Four feet carry the paint tank of a mobile spraying robot; please design the foot. That makes 800 a year.

The tank's floor is 2 mm stainless steel 304 and must not be pierced at the feet. It lies 9 mm above a steel base plate 20 mm thick, which has a 9 mm hole under the middle of each foot. The tank is held from below through these holes by M8 x 30 screws, each with a 2 mm washer under its head, and it must lift out for cleaning. Around each foot there is 20 mm of free radius.

Tank and paint weigh 940 N, so 235 N a foot; allow 700 N when the robot crosses a door sill. Water-based paint and washing water run under the tank.

A short piece of 25 mm round bar, 9 mm long, fills the gap between floor and plate. It is welded to the tank's floor, so the bar is 304 like the tank: it welds cleanly and wet paint doesn't rust it.

An M8 thread runs through it. A screw from below passes the base plate's 9 mm hole and pulls the tank down without piercing its floor. With 8 mm of thread in use the screw holds far more than the 700 N.

The 25 mm diameter leaves a land 8 mm wide round the plate's hole and spreads the load on the thin floor. The pressure is only 700 / 441 = 1.6 MPa. Sawing to length, drilling, tapping and tumbling are all the work it needs before it is welded on.

CAD program (CadQuery, mm):

```python
"""Tank foot. It stands on the base plate at z = 0; its M8 thread is drawn as a plain 8 mm bore."""

import cadquery as cq

BASE_TOP = 400
TANK_FLOOR = 409

bore = 8
d = 25
length = TANK_FLOOR - BASE_TOP

result = cq.Workplane("XY").circle(d / 2).circle(bore / 2).extrude(length)
```
